The first moving link of a robot arm turns on an upright reducer and carries the shoulder joint, which is level. Datum: the reducer's output face, on its axis.

- Output below: 100 mm spigot, eight M10 on an 80 mm circle, a 6 mm dowel at 43 mm radius. The fixed base's rim lies 6 mm below the datum.
- Shoulder axis: 154 mm up. Between the supports swings a hub 132 mm wide and 88 mm in radius. The arm on it swings from upright 125° forward and 110° back; 84 mm out from the axis it still reaches 67 mm to front and rear of its middle.
- Right: a drive disc, pilot 158 mm, sixteen M5 on 169 mm, a 5 mm dowel at 84.5 mm radius, seated 110 mm out.
- Left: a bearing pin, pilot 48 mm, four M5 on 64 mm, seated 81 mm out.
- A cable bundle comes up the middle and, laid flat to 26 x 13 mm, loops round the left pin at 55 mm radius, under cover.
- In the left ear: four M4 on 169 mm for its cover, one M4 for the cable clip and one for the earth wire.
- 4 mm pins set the joints' zeros: one in the front of the base's rim, 83.5 mm from the upright axis, and one in the hub's left side, 30 mm ahead of the shoulder axis and 52 mm below it.
- Peak torque 750 N m about either axis.
- 12 a year, oil mist.

The link is a fork with a hidden cable way. A welded one would need many pieces and distort; at 12 a year a sand casting in A356 with two cores is the better way. One core forms the hollow foot, the way up the left ear and the pocket round the pin; the other forms the bore in the right ear.

The ears stand 137 mm apart, 2.5 mm clear of the hub on each side, and the saddle stays 14 mm below it. The arm beyond the hub comes much closer: at 125° forward it would pass a front edge as high as the saddle's rear one, 30 mm ahead of the axis, with only 0.3 mm, less than sand castings hold. The front edge therefore lies 6 mm lower, which leaves 5 mm of room over the 1 mm plate described below, and the core's roof slopes down with it to keep 7 mm of wall. The right ear is 41.5 mm thick and takes the drive: 750 N m over sixteen screws is 555 N each. The left wall is 12.5 mm at the pin, with a 152 mm pocket outside it for the loop. Its outer face lies at 117 mm, level with the 7 mm disc on the right, so equal covers fit.

The foot's screws sit on a 12 mm floor, reached from the saddle. Left open, their eight 21 mm access holes would let oil mist get to the cables and down into the base. So once the screws are tight, and before the arm goes in, a 1 mm aluminium plate, 110 mm wide, 120 mm from front to rear before bending, and bent to the saddle, is bedded over them in sealant; it is prised off to reach the screws again. A rubber plug 12 mm long with a thin head, pushed in from the pocket, closes the 4 mm pin hole in the left wall, and comes out when the zero is set. Machined faces have 2 mm of stock, and the sides draft.

The part in FreeCAD (millimetres):

```python
"""Turret. z = 0 is the foot of the arm's fixed base: the datum, the reducer's output face, is z = 186, and the shoulder axis z = 340. The front is -y."""

import math
import FreeCAD as App
import Part
from FreeCAD import Vector

PITCH = {4: 0.7, 5: 0.8}
TAP_DRILL = {4: 3.3, 5: 4.2}
CLEAR = {10: 11}
TAP_RUN_OUT = 3  # pitches of drilled hole under a blind thread
POINT = 0.3  # a 118 degree drill point, in diameters
DOWEL_FIT, DOWEL_LEAD_IN = 0.02, 0.3  # an ISO 2338 pin is so tight in one part, and so free in the other
DOWEL_SLOT = (0.5, 0.06)  # how much longer and wider than its pin
REAMING = 0.2  # left in a drilled hole, on the diameter
X, Y, Z = Vector(1, 0, 0), Vector(0, 1, 0), Vector(0, 0, 1)
SHOULDER_Z = 340
STOCK, DRAFT = 2, 1.2  # on the castings' machined faces
LEAD_IN, PLAY = 0.5, 0.06  # chamfer at each seat; a pilot's clearance on the diameter
SPIGOT = 3
# the large reducer's output
OUTPUT, OUTPUT_CIRCLE, OUTPUT_COUNT = 100, 80, 8
OUTPUT_DOWEL, OUTPUT_DOWEL_R, OUTPUT_DOWEL_OUT = 6, 43, 7
# the shoulder's fork: x of the ears' inner and outer faces, the output disc, and the trunnion opposite
GAP, EAR, BORE, DISC_T, CIRCLE, DISC_M, DISC_COUNT = 68.5, 110, 158, 7, 169, 5, 16
WALL, PILOT, FLANGE, PIN_CIRCLE, PIN_M, ZERO = 81, 48, 78, 64, 5, (30, -52)
LINK_DOWEL, DOWEL_OUT = (5, 12), 5
ZERO_PIN = 4  # each joint is at its zero when a pin of this size enters a reamed hole in both links
ZERO_J1 = 83.5
TURRET_Z, TURRET_FLOOR, EAR_R = 183, 198, 96
SADDLE = [(-100, 184), (-30, 231), (0, 238), (30, 237), (100, 184)]  # between the ears; lower in front, where the arm swings further down
TURRET = [(177, 88, 88, 2), (192, 90, 89, 2.1), (225, 109, 90, 3), (262, 137, 91, 4.6), (300, 150, 94, 6), (335, 152, EAR_R, 6), (SHOULDER_Z + EAR_R, 152, EAR_R, 6)]
LOOP_RADIUS = 55  # of the service loop round the trunnion
CLIP_SCREW = 11
TURRET_LEFT = EAR + DISC_T


def at(point, z=Z, x=X):
    """A place at point, with its z along z and its x along x."""
    return App.Placement(Vector(*point), App.Rotation(x, z.cross(x), z, "ZXY"))


def ring_of(circle, count, start=0):
    """Points on a bolt circle."""
    return [(circle / 2 * math.cos(math.radians(start + 360 * k / count)), circle / 2 * math.sin(math.radians(start + 360 * k / count))) for k in range(count)]


def prism(points, way):
    """An outline drawn out along way."""
    return Part.Face(Part.makePolygon(points + [points[0]])).extrude(way)


def spun(profile):
    """The solid that a profile of (radius, z) sweeps about Z."""
    points = [Vector(r, 0, z) for r, z in profile]
    return Part.Face(Part.makePolygon(points + [points[0]])).revolve(Vector(0, 0, 0), Z, 360)


def placed(cutter, place, spots):
    return [cutter.transformed((place * App.Placement(Vector(u, v, 0), App.Rotation())).toMatrix()) for u, v in spots]


def drill(place, spots, d, depth):
    """Holes at spots of a place's xy plane, down its z."""
    return placed(Part.makeCylinder(d / 2, depth, Vector(0, 0, -depth)), place, spots)


def tap(place, spots, m, depth):
    """Blind threads, plain at their major diameter, with the tap drill's run-out under them."""
    core, floor = TAP_DRILL[m], depth + TAP_RUN_OUT * PITCH[m]
    cutter = spun([(0, -floor - POINT * core), (core / 2, -floor), (core / 2, -depth), (m / 2, -depth), (m / 2, 0), (0, 0)])
    return placed(cutter, place, spots)


def ream(place, spots, d, depth):
    """Blind reamed holes with a lead-in; the drill goes deeper than the reamer."""
    core, c, floor = round(d) - REAMING, DOWEL_LEAD_IN, depth + 0.5
    cutter = spun([(0, -floor - POINT * core), (core / 2, -floor), (d / 2, -floor), (d / 2, -c), (d / 2 + c, 0), (0, 0)])
    return placed(cutter, place, spots)


def bore(place, d, depth):
    """A bore with a lead-in."""
    r, c = d / 2, LEAD_IN
    return placed(spun([(0, -depth), (r, -depth), (r, -c), (r + c, 0), (0, 0)]), place, [(0, 0)])


def slot_outline(x, z, length, width):
    """A slot along X, centred at x."""
    r = width / 2
    x0, x1 = x - length / 2 + r, x + length / 2 - r
    return Part.Wire([
        Part.LineSegment(Vector(x0, -r, z), Vector(x1, -r, z)).toShape(),
        Part.Arc(Vector(x1, -r, z), Vector(x1 + r, 0, z), Vector(x1, r, z)).toShape(),
        Part.LineSegment(Vector(x1, r, z), Vector(x0, r, z)).toShape(),
        Part.Arc(Vector(x0, r, z), Vector(x0 - r, 0, z), Vector(x0, -r, z)).toShape(),
    ])


def output_dowel(z):
    """The slot by which a reducer's dowel clocks the link on its output."""
    length, width = OUTPUT_DOWEL + DOWEL_SLOT[0], OUTPUT_DOWEL + DOWEL_SLOT[1]
    mouth = slot_outline(OUTPUT_DOWEL_R, z, length + 2 * DOWEL_LEAD_IN, width + 2 * DOWEL_LEAD_IN)
    outline = slot_outline(OUTPUT_DOWEL_R, z + DOWEL_LEAD_IN, length, width)
    shaft = Part.Face(outline).extrude(Z * (OUTPUT_DOWEL_OUT + 1 - DOWEL_LEAD_IN))
    return [Part.makeLoft([mouth, outline], True, True).fuse(shaft)]


def spline(points, start, end):
    """The cubic spline through points at parameters 0, 1, 2..., with the derivatives start and end."""
    last = len(points) - 1
    rates, ratios = [start], [0.0]
    for k in range(1, last):
        ratio = 1 / (4 - ratios[-1])
        rates.append(((points[k + 1] - points[k - 1]) * 3 - rates[-1]) * ratio)
        ratios.append(ratio)
    slopes = [end]
    for k in range(last - 1, -1, -1):
        slopes = [rates[k] - slopes[0] * ratios[k]] + slopes
    poles = [points[0], points[0] + start * (1 / 3)]
    for k in range(1, last):
        bend = (points[k + 1] - points[k]) * 3 - slopes[k] * 2 - slopes[k + 1]
        poles.append(points[k] - bend * (1 / 3))
    poles += [points[-1] - end * (1 / 3), points[-1]]
    curve = Part.BSplineCurve()
    curve.buildFromPolesMultsKnots(poles, [4] + [1] * (last - 1) + [4], [float(k) for k in range(last + 1)], False, 3)
    return curve.toShape()


def section(z, w, d, n, slope):
    """The outline at height z, w and d to each side along X and Y. n: 2 an ellipse, 3 full, 6 nearly square. Both halves lean in from the middle by slope, the draft."""
    edges = []
    for high in (d, -d):
        lean = min(slope * abs(high), 0.6 * w)
        turns = [k * math.pi / 400 for k in range(401)]
        rise = [abs(math.sin(t)) ** (2 / n) if 0 < k < 400 else 0 for k, t in enumerate(turns)]
        fine = [Vector((w - lean * r) * math.copysign(abs(math.cos(t)) ** (2 / n), math.cos(t)), high * r, z) for t, r in zip(turns, rise)]
        run = [0.0]
        for a, b in zip(fine, fine[1:]):
            run.append(run[-1] + (b - a).Length)
        points = [fine[0]]
        for k in range(1, 12):
            s = run[-1] * k / 12
            i = next(i for i in range(400) if run[i + 1] > s)
            points.append(fine[i] + (fine[i + 1] - fine[i]) * ((s - run[i]) / (run[i + 1] - run[i])))
        points.append(fine[-1])
        start, end = [Vector(-lean, way * high, 0).normalize() * (run[-1] / 12) for way in (1, -1)]
        edges.append(spline(points, start, end))
    return Part.Wire(edges)


def rounded(row, depth):
    """Rows that close the upper end over depth, as a barrel about X."""
    z, w, d, n = row
    return [(z - depth * (1 - math.sqrt(1 - f * f)), w, d * f, n) for f in (1, 0.99, 0.97, 0.93, 0.87, 0.8, 0.7, 0.6, 0.5, 0.4, 0.3, 0.2, 0.12)]


def even(rows):
    """Rows at even steps, on curves that pass through the given ones and never overshoot them: a loft through uneven sections bulges."""
    steps = [math.hypot(b[0] - a[0], max(abs(b[1] - a[1]), abs(b[2] - a[2]))) for a, b in zip(rows, rows[1:])]
    rates = [[(v - u) / h for u, v in zip(a, b)] for a, b, h in zip(rows, rows[1:], steps)]
    slopes = [rates[0], *([2 * p * q / (p + q) if p * q > 0 else 0 for p, q in zip(a, b)] for a, b in zip(rates, rates[1:])), rates[-1]]
    out, count = [], min(max(round(sum(steps) / 15), 20), 40)
    for i in range(count):
        s, k = i * sum(steps) / (count - 1), 0
        while k < len(steps) - 1 and s > steps[k]:
            s, k = s - steps[k], k + 1
        t, h = s / steps[k], steps[k]
        out.append([(1 + 2 * t) * (1 - t) ** 2 * a + t * (1 - t) ** 2 * h * p + t * t * (3 - 2 * t) * b + t * t * (t - 1) * h * q for a, b, p, q in zip(rows[k], rows[k + 1], slopes[k], slopes[k + 1])])
    return out


def body(rows, draft=1.5):
    """A smooth solid along Z through rows (z, w, d, n)."""
    near = [(rows[max(k - 1, 0)], rows[min(k + 1, len(rows) - 1)]) for k in range(len(rows))]
    steep = [min(math.hypot(1, abs(b[1] - a[1]) / (b[0] - a[0])), 4) for a, b in near]
    return Part.makeLoft([section(*r, math.tan(math.radians(draft)) * s) for r, s in zip(rows, steep)], True, False, False, 8)


def fork_slot(gap, floor):
    """The room between two ears, widening from the parting; floor: (y, z)."""
    far, wide = max(s for _, s in floor) + 400, gap + 150 * math.tan(math.radians(DRAFT))
    width = [(gap, 0), (wide, 150), (-wide, 150), (-gap, 0), (-wide, -150), (wide, -150)]
    side = floor + [(floor[-1][0], far), (floor[0][0], far)]
    return prism([Vector(x, y, 0) for x, y in width], Z * 1200).common(prism([Vector(-200, y, z) for y, z in side], X * 400))


def side_of(x, y=0, z=0):
    """A place on a link's right (x > 0) or left side, its z outward and its y up."""
    return at((x, y, z), X if x > 0 else -X, Y if x > 0 else -Y)


def turret_skin():
    skin = body(even(TURRET[:-1] + rounded(TURRET[-1], EAR_R)))
    faces = Part.makeBox(TURRET_LEFT + EAR, 240, 300, Vector(-TURRET_LEFT, -120, TURRET_Z))
    return skin.common(faces).cut(fork_slot(GAP, SADDLE))


def turret_room():
    """The hollow of the saddle, and the way up the left ear to the pocket round its trunnion."""
    floor, inside = TURRET_FLOOR + STOCK, -WALL - STOCK
    pocket = Part.makeCylinder((BORE - 6) / 2, 45, Vector(inside, 0, SHOULDER_Z), -X)
    saddle = prism([Vector(-200, y, z) for y, z in [(-56, floor), (60, floor), (60, 205), (27, 230), (0, 230), (-27, 224), (-56, 205)]], X * 400)
    saddle = saddle.common(Part.makeCone(74, 100, 50, Vector(0, 0, TURRET_FLOOR)))
    way = prism([Vector(x, -22, z) for x, z in [(-40, floor), (-80, floor), (-108, 234), (-108, 290), (inside, 290), (inside, 250), (-76, 237), (-76, 224), (-40, 224)]], Y * 44)
    return saddle.multiFuse([way, pocket]).removeSplitter()


foot = at((0, 0, TURRET_Z), -Z)
output = at((0, 0, TURRET_Z + SPIGOT), -Z)
output_bolts = ring_of(OUTPUT_CIRCLE, OUTPUT_COUNT, 180 / OUTPUT_COUNT)
right_ear = side_of(EAR, 0, SHOULDER_Z)
left_ear = side_of(-TURRET_LEFT, 0, SHOULDER_Z)
trunnion = side_of(-WALL, 0, SHOULDER_Z)
pocket_floor = side_of(-WALL - STOCK, 0, SHOULDER_Z)
# on the floor of the left ear's pocket, at the start of its loop, with x along the harness
clip_place = at((0, 0, SHOULDER_Z)) * App.Placement(Vector(0, 0, 0), App.Rotation(X, 45)) * at((-WALL - STOCK, 0, -LOOP_RADIUS), -X, -Y)
lug = at((-WALL - STOCK, -14, SHOULDER_Z - 63), -X, Y)

TURRET_CUTS = [  # at assembly a plate in sealant covers the counterbores, and a plug closes the left wall's zero pin hole
    # output pilot
    bore(foot, OUTPUT + PLAY, SPIGOT),
    # cable way
    bore(output, 28, TURRET_FLOOR - TURRET_Z + 2),
    # counterbores and output screws
    drill(at((0, 0, TURRET_FLOOR + 42)), output_bolts, 21, 42),
    drill(output, output_bolts, CLEAR[10], SADDLE[1][1] - TURRET_Z),
    # output dowel
    output_dowel(TURRET_Z + SPIGOT),
    # zero pin hole
    drill(foot, [(0, ZERO_J1)], ZERO_PIN, 16 + 1),
    # output disc pilot and screws
    bore(right_ear, BORE, EAR - GAP + 1),
    tap(right_ear, ring_of(CIRCLE, DISC_COUNT, 180 / DISC_COUNT), DISC_M, 2.5 * DISC_M),
    # trunnion face, pilot and screws
    drill(left_ear, [(0, 0)], FLANGE + 6, TURRET_LEFT - WALL),
    bore(trunnion, PILOT, WALL - GAP + 1),
    drill(trunnion, ring_of(PIN_CIRCLE, 4), PIN_M, WALL - GAP + 1),
    # output disc dowel
    ream(right_ear, [(CIRCLE / 2, 0)], LINK_DOWEL[0] - DOWEL_FIT, LINK_DOWEL[1] - DOWEL_OUT + 1),
    # zero pin hole
    drill(pocket_floor, [ZERO], ZERO_PIN, WALL + STOCK - GAP + 1),
    # cable clip
    tap(clip_place, [(CLIP_SCREW, 0)], 4, 9),
    # cap screws
    tap(left_ear, ring_of(CIRCLE, 4, 45), 4, 9),
    # earth screw
    tap(lug, [(0, 0)], 4, 9),
]

turret = turret_skin().cut(turret_room())
for cutters in TURRET_CUTS:
    turret = turret.cut(cutters)

result = turret.removeSplitter()
Part.show(result)
```
